A pool cleaning robot is pushed by a water jet of about 5 N. The owner turns this outlet by hand, up to 40° each way, to curve the path. Datum: the end of the pump duct's nose, and its axis.

- Nose Ø70.9. An O-ring 1.3 mm behind its end stands out to Ø72.1 and should be squeezed by about 10 %, to hold the setting. Its groove is open in front, so the outlet must keep it in.
- A Ø5.5 screw head, 10 mm behind the end and straight below the axis, reaches a radius of 37.7 mm. It is the only stop and retainer.
- The body's hole is Ø76.9 at 8 mm behind the end and widens outward by 0.5° a side. Little water may leak past.
- Three flap leaves hinge on Ø2.2 pins, with a Ø3.2 coil spring at one end of each, in a plane 51 mm ahead, leaning 9° with its top outward: two upright pins, 39.4 long, 26 mm to each side; one level pin, 23.4 long, 25 mm below.
- A valve plate, bonded in from inside, closes behind the leaves and must not turn in the outlet. Its louvres bend the jet 15° downward off the axis, so that turning the outlet steers.
- Sun, chlorinated water; 60,000 a year.

The outlet is a moulded ASA sleeve, since ASA stands sun and pool water. It rides on the duct's nose. Its bore is about Ø71.5 at the O-ring, which squeezes the 2.5 mm cord by 0.26 mm, or 10 %. A step in the bore, 0.55 mm high and 0.3 mm ahead of the nose, keeps the ring in its open groove. Outside it is Ø76.4 at its waist and tapers both ways, so from the waist inward the gap to the body's hole stays just under 0.5 mm.

A slot 5.9 mm wide runs round the underside for the screw head. Its ends stop the turn at 40° each way and its sides keep the sleeve on.

The mouth is cut at 9°, parallel to the leaves' hinges. The seats of pins and springs are open from inside, so the leaves drop in from behind and the valve plate shuts them in. A rib at the top of the bore keys that plate.

Twenty-four flutes, 0.65 mm deep, give wet fingers a grip, and an engraved line shows the setting.

CAD program (CadQuery, mm):

```python
"""Nozzle. Its origin is the middle of the slanted mouth, on the duct's axis and 54 mm ahead of the end of the duct's nose. z runs outward along that axis, and y is up.
MOUTH_Y, NOZZLE_STOP_Y and CASE_END count from the middle of the robot, and DUCT_END from CASE_END."""

import math
import cadquery as cq

DOWN = (0, 0, -1)
MARK_W = 0.7
MOUTH_Y = 182
NOZZLE_L = 76
NOZZLE_R = 38.2
MOUTH_SLANT = 9
NOZZLE_SWING = 40
FLUTES = 24
MOUTH_T = 4
LEAF_R = 32.7
MOUTH_EDGE = 2.2
HINGE_X, HINGE_Y, HINGE_Z, SIDE_BARREL, TONGUE_BARREL, TRUNNION_D, TRUNNION_L = 26, -25, -2.7, 30, 14, 2.2, 4.7
NOZZLE_BORE = 35.9
NOZZLE_WAIST = -38
NOZZLE_STOP_Y = 118
SPRING_R = 1.45
SPRING_FOOT = 2.2
SPRING_ROOM = 2.9
CASE_END = 66
DUCT_END = 62
MOUTH = cq.Location((0, 0, 0), (1, 0, 0), MOUTH_SLANT)


def slope(degrees):
    return math.tan(math.radians(degrees))


def rib(at, way, width, depth, length, draft=0.5):
    """A rib, pad or pocket of width x depth at its foot, which narrows along way by the draft."""
    narrowing = 2 * length * slope(draft)
    return (
        cq.Workplane(cq.Plane(at, (1, 0, 0), way))
        .rect(width, depth)
        .workplane(offset=length)
        .rect(width - narrowing, depth - narrowing)
        .loft()
    )


def turned(profile):
    """The (radius, height) outline revolved about z."""
    return cq.Workplane("XZ").polyline(profile).close().revolve(360, (0, 0, 0), (0, 1, 0))


def beyond_mouth(depth):
    """All that lies outward of the plane at this depth below the slanted mouth."""
    return cq.Workplane(cq.Plane(MOUTH * cq.Location((0, 0, -depth)))).rect(120, 120).extrude(40)


def hinge_places():
    """The hinges of the right leaf, the left leaf and the tongue in the mouth: x points outboard, y along the pin."""
    return [
        (cq.Location((HINGE_X, 0, 0)), SIDE_BARREL),
        (cq.Location((-HINGE_X, 0, 0), (0, 0, 1), 180), SIDE_BARREL),
        (cq.Location((0, HINGE_Y, 0), (0, 0, 1), -90), TONGUE_BARREL),
    ]


def seat(place, height, width, length):
    """A pocket at a place in the slanted mouth, sunk 4 mm straight down from this height."""
    plane = cq.Plane(MOUTH * cq.Location((0, 0.2, height)) * place)
    outline = cq.Workplane(plane).rect(width, length).val()
    return cq.Workplane(obj=cq.Solid.extrudeLinear(outline, [], cq.Vector(0, 0, -4)))


def nozzle_slot():
    """The slot in which the head of the stop screw runs"""
    swing = math.radians(NOZZLE_SWING)
    ends = [
        (s * (2.8 * math.cos(swing) + r * math.sin(swing)), 2.8 * math.sin(swing) - r * math.cos(swing))
        for s, r in ((1, 34), (-1, 34), (-1, 80), (1, 80))
    ]
    return cq.Workplane("XY", origin=(0, 0, NOZZLE_STOP_Y - MOUTH_Y)).polyline(ends).close().extrude(2.95, both=True)


step = DUCT_END + CASE_END + 0.3 - MOUTH_Y
room = (
    turned([(0, -NOZZLE_L), (NOZZLE_BORE + 0.7, -NOZZLE_L), (NOZZLE_BORE + 0.08, 1.5 - NOZZLE_L), (NOZZLE_BORE - 0.15, step), (NOZZLE_BORE - 0.7, step), (NOZZLE_BORE - 1.45, 8), (0, 8)])
    .cut(beyond_mouth(MOUTH_T))
    .cut(rib((0, NOZZLE_BORE - 0.5, 3), DOWN, 2.4, 4.6, 14))  # keys the valve seat
)

nozzle = (
    turned([
        (0, -NOZZLE_L),
        (NOZZLE_R - (NOZZLE_L + NOZZLE_WAIST) * slope(0.5), -NOZZLE_L),
        (NOZZLE_R, NOZZLE_WAIST),
        (NOZZLE_R - (8 - NOZZLE_WAIST) * slope(0.75), 8),
        (0, 8),
    ])
    .cut(beyond_mouth(0))
    .faces(">Z").edges().fillet(1)
)
flute = cq.Solid.makeCylinder(19.4 / 2, 44, cq.Vector(NOZZLE_R + 9, 0, -34), cq.Vector(-slope(0.75), 0, 1))
for i in range(FLUTES):
    nozzle = nozzle.cut(cq.Workplane(obj=flute.rotate(cq.Vector(0, 0, 0), cq.Vector(0, 0, 1), (i + 0.5) * 360 / FLUTES)))
nozzle = nozzle.cut(rib((0, NOZZLE_R + 0.5, -34), (0, -slope(0.75), 1), MARK_W, 2, 44, -0.5))  # the engraved line that shows the setting, against ticks on the robot's upper cover
nozzle = nozzle.cut(room).cut(nozzle_slot())

lip = HINGE_Y + MOUTH_EDGE + 0.2
opening = (
    cq.Sketch()
    .circle(LEAF_R + 0.8)
    .rect(2 * (HINGE_X - MOUTH_EDGE), 80, mode="i")
    .polygon([(-12.4, lip), (12.4, lip), (17.8, -39), (-17.8, -39), (-12.4, lip)], mode="s")
)
for place, length in hinge_places():
    opening = opening.push([place]).rect(5.8, length + 1.8).reset()
face = opening.clean().reset().faces().val().moved(cq.Location((0, 0.42, -MOUTH_T / 2)))
outline = face.outerWire()
wider = outline.offset2D(8 * slope(0.7), "intersection")[0].moved(cq.Location((0, 0, -8)))
nozzle = nozzle.cut(cq.Workplane(obj=cq.Solid.extrudeLinear(face, cq.Vector(0, 0, 8), 0.7)))
nozzle = nozzle.cut(cq.Workplane(obj=cq.Solid.makeLoft([outline, wider])))

for place, length in hinge_places():
    # seats of the leaves' pins
    nozzle = nozzle.cut(seat(place, HINGE_Z + TRUNNION_D / 2 + 0.2, TRUNNION_D + 0.4, length + 2 * TRUNNION_L + 0.8))
    # Room for the three springs, each on the pin at one end of its hinge.
    spring = place * cq.Location((0, -(length + SPRING_ROOM) / 2, 0))
    nozzle = nozzle.cut(seat(spring, HINGE_Z + SPRING_R + 0.35, 2 * SPRING_FOOT + 1 + 0.3, SPRING_ROOM + 0.3))

result = nozzle
```
